- This cover closes the lower end of a small servo and carries its circuit board.
- Datum: middle of the outer base, z up, x toward the lead.
- Aluminium case: rim at z = 4.0, outline 40.5 x 20.2 mm, inner faces at x = ±19.05 and y = ±8.9. At the rim these are bare only within y = ±4.5 at the ends and from x = -3.8 to 14.8 along the sides; the motor's cradle and the screw lugs fill the rest. A 0.7 mm cord seals the seam.
- Motor at x = -9.3: its 17 mm can ends at z = 4.4, its 15 mm cap reaches down to z = 2.9, a 5 mm bearing to 2.1, solder tags to 1.6.
- Board: 1 mm thick, x = 0.6 to 18.9, 17.5 mm wide up to x = 15 and 9.6 mm beyond, between the screws, underside at z = 6.6, with 1.2 mm holes at (3.85, ±7.1). It goes on before the cover is closed and mustn't rattle.
- Rubber grommet for the lead in the +x end, centred at z = 2.55. Its neck is 6.74 x 3.26 mm when free, and is squeezed 11 % to 6 mm wide and 2.9 mm high.
- Four 2 mm screws from below at (±17.5, ±7.25), heads 4.3 x 1.2 mm, 150 N each, with 0.5 mm sealing rings. No head may stand below z = 0.
- Yearly need: 50,000. Dust and splashes.

The board needs posts, the case needs locating lips and the seal needs a groove, all within a few millimetres of height. Injection moulding in PA6-GF30 gives them in one shot.

The floor is 1.1 mm, which leaves 0.5 mm under the motor's tags. The walls are 1.7 mm, wide enough for a seal groove 0.85 wide and 0.53 deep, which squeezes the cord by 24 %.

Three lips rise 1 mm into the case with 0.1 mm of play. Two posts and two rests carry the board. The pegs on the posts are 1.3 mm rounds with flats 1.1 mm apart, so only their four corners are crushed in the 1.2 mm holes and the press stays light.

The screw heads sit at z = 1.3 and end at 0.1, inside the base. Round each sealing ring's recess the seat is 6.5 mm², so 150 N gives 23 MPa, which the plastic bears. A notch in the end wall takes the grommet from above, before the case closes it.

The part in CadQuery (millimetres):

```python
"""Bottom cover."""

import math
import cadquery as cq

LENGTH, WIDTH, CORNER_R = 40.5, 20.2, 1.2
LOWER_SEAM = 4.0
WALL = 1.2
DRAFT = 0.6
FLOOR_R, GROOVE_R = 0.4, 0.15  # inside corners of the mouldings
BEVEL_HIGH, BEVEL_WIDE = 0.8, 1.0
CORNER_RELIEF, CORNER_RELIEF_DEEP = 4.3, 1.0
FLOOR = 1.1
TRAY_WALL, TRAY_BOSS_R = 1.7, 2.9
LIP_THICK, LIP_HIGH = 0.85, 1.0
LIP_PLAY = 0.1
SIDE_LIP_X, END_LIP_WIDE = (-3, 14.4), 8
CASE_SCREW_PITCH = (35, 14.5)
CASE_SCREW_SEAT = 1.3
CASE_SCREW_HOLE = 2.15
CASE_SCREW_SINK = 4.5
TOP_SCREW_X = 3.85
GROOVE_DEEP = 0.53
GROOVE_WIDE = 0.85
GROOVE_LAND = 0.45
CORD_INSET, CORD_CORNER_R = GROOVE_LAND + GROOVE_WIDE / 2, 1.2
CASE_RING = (0.5, 3.2, 0.39)  # under a case screw's head: cord, its recess across and deep
BREAK = 0.15
BOARD_RIB_X = 11.5
BOARD_Z = 6.6
BOARD_THICK = 1.0
BOARD_PEGS, PEG_HOLE_D, PEG_POST_R = [(TOP_SCREW_X, y) for y in (7.1, -7.1)], 1.2, 1.0
PEG_PRESS, PEG_FLATS = 0.1, 1.1  # only a peg's four corners are crushed in its hole
BOARD_REST_LONG = 2.4
GROMMET_NECK = 6
CASE_SCREWS = [(i * CASE_SCREW_PITCH[0] / 2, j * CASE_SCREW_PITCH[1] / 2) for i in (-1, 1) for j in (-1, 1)]


def up(z):
    """A workplane at height z that looks up."""
    return cq.Workplane("XY", origin=(0, 0, z))


def inset(by, radius):
    """Length, width and corner radius of the case's outline, drawn in by so much."""
    return LENGTH - 2 * by, WIDTH - 2 * by, radius


def groove_outline(by):
    """An outline that runs parallel to the seam ring."""
    return inset(by, CORD_CORNER_R + CORD_INSET - by)


def rounded(length, width, radius):
    """A rectangle with rounded corners."""
    return cq.Sketch().rect(length, width).vertices().fillet(radius).reset()


def room_outline(by):
    """The room's outline, clear of the corner bosses, drawn in by so much."""
    x, y = LENGTH / 2 - TRAY_WALL - by, WIDTH / 2 - TRAY_WALL - by
    a, b = (pitch / 2 - TRAY_BOSS_R - by for pitch in CASE_SCREW_PITCH)
    points = [
        (x, b), (a, b), (a, y), (-a, y), (-a, b), (-x, b),
        (-x, -b), (-a, -b), (-a, -y), (a, -y), (a, -b), (x, -b), (x, b),
    ]
    return (
        cq.Sketch()
        .polygon(points)
        .vertices("not(>X or <X or >Y or <Y)")
        .fillet(TRAY_BOSS_R + by)
        .reset()
    )


room_y = WIDTH / 2 - WALL - LIP_PLAY
lip_y = room_y - LIP_THICK / 2

# bevelled tray, its underside cut away to z = 1.0 at the corners, round the screws
lean = (LOWER_SEAM - BEVEL_HIGH) * math.tan(math.radians(DRAFT))
cover = (
    cq.Workplane("XY")
    .placeSketch(
        rounded(*inset(lean + BEVEL_WIDE, CORNER_R - lean - BEVEL_WIDE)),
        rounded(*inset(lean, CORNER_R - lean)).moved(cq.Location(cq.Vector(0, 0, BEVEL_HIGH))),
        rounded(*inset(0, CORNER_R)).moved(cq.Location(cq.Vector(0, 0, LOWER_SEAM))),
    )
    .loft(ruled=True)
)
cover = cover.cut(
    up(0)
    .rarray(LENGTH, WIDTH, 2, 2)
    .rect(2 * CORNER_RELIEF, 2 * CORNER_RELIEF)
    .extrude(CORNER_RELIEF_DEEP)
    .edges("|Z")
    .fillet(CASE_SCREW_SINK / 2)
)

# room, with a boss in each corner
room_deep = LOWER_SEAM - FLOOR
room = (
    up(FLOOR)
    .placeSketch(
        room_outline(room_deep * math.tan(math.radians(DRAFT))),
        room_outline(0).moved(cq.Location(cq.Vector(0, 0, room_deep))),
    )
    .loft(ruled=True)
    .faces("<Z")
    .edges()
    .fillet(FLOOR_R)
)
cover = cover.cut(room)

# three lips locate it in the case
lips = (
    up(FLOOR)
    .pushPoints([(sum(SIDE_LIP_X) / 2, j * lip_y) for j in (1, -1)])
    .rect(SIDE_LIP_X[1] - SIDE_LIP_X[0], LIP_THICK)
    .pushPoints([(WALL + LIP_PLAY - LENGTH / 2 + LIP_THICK / 2, 0)])
    .rect(LIP_THICK, END_LIP_WIDE)
    .extrude(LOWER_SEAM + LIP_HIGH - FLOOR, taper=DRAFT)
)
cover = cover.union(lips)

# the board lies on two rests and two posts, and is pressed onto the posts' pegs
rests = (
    up(FLOOR)
    .pushPoints([(BOARD_RIB_X, j * lip_y) for j in (1, -1)])
    .rect(BOARD_REST_LONG, LIP_THICK)
    .pushPoints(BOARD_PEGS)
    .circle(PEG_POST_R)
    .extrude(BOARD_Z - FLOOR, taper=DRAFT)
)
cover = cover.union(rests)
peg = (
    up(BOARD_Z)
    .circle((PEG_HOLE_D + PEG_PRESS) / 2)
    .extrude(BOARD_THICK)
    .faces(">Z")
    .edges()
    .chamfer(BREAK)
    .intersect(up(BOARD_Z).rect(PEG_FLATS, PEG_FLATS).extrude(BOARD_THICK))
)
for x, y in BOARD_PEGS:
    cover = cover.union(peg.translate((x, y, 0)))

# groove for the seam ring and notch for the grommet
groove = (
    up(LOWER_SEAM - GROOVE_DEEP)
    .placeSketch(rounded(*groove_outline(GROOVE_LAND)))
    .extrude(GROOVE_DEEP)
    .cut(
        up(LOWER_SEAM - GROOVE_DEEP)
        .placeSketch(rounded(*groove_outline(GROOVE_LAND + GROOVE_WIDE)))
        .extrude(GROOVE_DEEP)
    )
    .faces("<Z")
    .edges()
    .fillet(GROOVE_R)
)
cover = cover.cut(groove)
cover = cover.cut(
    up(FLOOR).center(LENGTH / 2, 0).rect(2 * TRAY_WALL + 1, GROMMET_NECK).extrude(LOWER_SEAM)
)

# sunk screw seats, each with a recess for its ring
for across, deep in (
    (CASE_SCREW_SINK, CASE_SCREW_SEAT),
    (CASE_RING[1], CASE_SCREW_SEAT + CASE_RING[2]),
    (CASE_SCREW_HOLE, LOWER_SEAM),
):
    cover = cover.cut(up(0).pushPoints(CASE_SCREWS).circle(across / 2).extrude(deep))

result = cover
```
